Two soft-tyred wheels throw the balls in a table tennis launcher. Needed: the rigid middle of such a wheel, 40,000 a year.

- Datum: the wheel's mid-plane, z = 0; the motor lies toward +z.
- Tyre: natural rubber, 36 mm inside, 56 mm outside, 13 mm wide, about 18 g. It is cured on this part at about 150 °C and must stay on at 10,500 rpm.
- Spindle: hexagon, 7.0 mm across flats, coming from +z and ending at z = -4. An M3 x 8 screw with a 0.5 mm washer holds the wheel to it, and needs 5 mm of thread in the spindle.
- Motor screw heads begin at z = 8.9.
- The motor has air holes 9 mm from the axis. The wheel should stir air there to cool it.
- Loads: 18 N across the tread as a ball passes; up to 10 mN m steady, 50 mN m for an instant.

At 10,500 rpm (1,100 rad/s) an 18 g tyre pulls outward with 0.018 x 1,100² x 0.0234 = 510 N in all, or 0.35 MPa on the rim. I don't leave that to the bond alone. A flange 2 mm thick stands 4 mm out from the rim, with twelve 2.2 mm holes that the rubber runs through as it cures.

Curing at 150 °C rules out ABS. Glass-filled PA6 keeps its shape there, is stiff, and moulds in one shot; rim and flange then get a bonding primer.

The screw's length fixes the web: 8 - 0.5 - 5 = 2.5 mm. It lies on the side away from the motor, so the wheel is open toward the motor's air holes. Six ribs, 1.2 mm thick, tie the 12 mm hub to the 2 mm rim and act as fan blades.

The hub's hexagonal pocket is 7.16 mm across flats and 7 mm deep: it slides on by hand, and a bevel leads it in.

CAD program (CadQuery, mm):

```python
"""Wheel core."""

import math
import cadquery as cq

RIB = 2
DRAFT = 1
WHEEL_D = 56
WHEEL_W = 13
TYRE_T = 10
KEY_H, KEY_HOLES, KEY_HOLE_D, KEY_HOLE_AT = 4, 12, 2.2, 19.6  # the rubber runs through a flange on the core
ADAPTER_AF = 7
ADAPTER_FROM = -4


def tan(degrees):
    return math.tan(math.radians(degrees))


def post(d, height, z, angle=DRAFT):
    """A drafted round boss or core pin: d across at z, widening over its height."""
    direction = cq.Vector(0, 0, math.copysign(1, height))
    cone = cq.Solid.makeCone(d / 2, d / 2 + abs(height) * tan(angle), abs(height), cq.Vector(0, 0, z), direction)
    return cq.Workplane(obj=cone)


def core_rim():
    """The wheel core's rim as a solid, with the pierced flange that locks the tyre."""
    rim = WHEEL_D / 2 - TYRE_T
    body = (
        cq.Workplane("XZ")
        .polyline([
            (0, -WHEEL_W / 2), (rim - 0.1, -WHEEL_W / 2), (rim, -1), (rim + KEY_H, -1),
            (rim + KEY_H, 1), (rim, 1), (rim - 0.1, WHEEL_W / 2), (0, WHEEL_W / 2),
        ])
        .close()
        .revolve(360, (0, 0), (0, 1))
    )
    holes = (
        cq.Workplane("XY")
        .workplane(offset=-1)
        .polarArray(KEY_HOLE_AT, 0, 360, KEY_HOLES)
        .circle(KEY_HOLE_D / 2)
        .extrude(2)
    )
    return body.cut(holes)


rim, hub_top = WHEEL_D / 2 - TYRE_T - RIB, 3
core = core_rim().cut(post(2 * rim - 0.3, WHEEL_W, ADAPTER_FROM))

# spokes, 1.2 wide at the top
spoke_h = hub_top - 1 - ADAPTER_FROM
spoke = (
    cq.Workplane("XY")
    .workplane(offset=ADAPTER_FROM - 1)
    .rect(2 * rim + 1.5, 1.2 + 2 * spoke_h * tan(DRAFT))
    .extrude(spoke_h, taper=DRAFT)
)
for angle in (30, 90, 150):
    core = core.union(spoke.rotate((0, 0, 0), (0, 0, 1), angle))

# hub, with a lead-in to the hexagonal socket
core = core.union(post(12, ADAPTER_FROM - hub_top - 1, hub_top))
core = core.cut(post(ADAPTER_AF + 2.2, -1.3, hub_top, -45))
socket = (
    cq.Workplane("XY")
    .workplane(offset=ADAPTER_FROM)
    .polygon(6, (ADAPTER_AF + 0.16) / math.cos(math.pi / 6))
    .extrude(hub_top - ADAPTER_FROM)
)
core = core.cut(socket)
core = core.cut(cq.Workplane("XY").workplane(offset=-WHEEL_W / 2).circle(1.7).extrude(WHEEL_W))

result = core
```
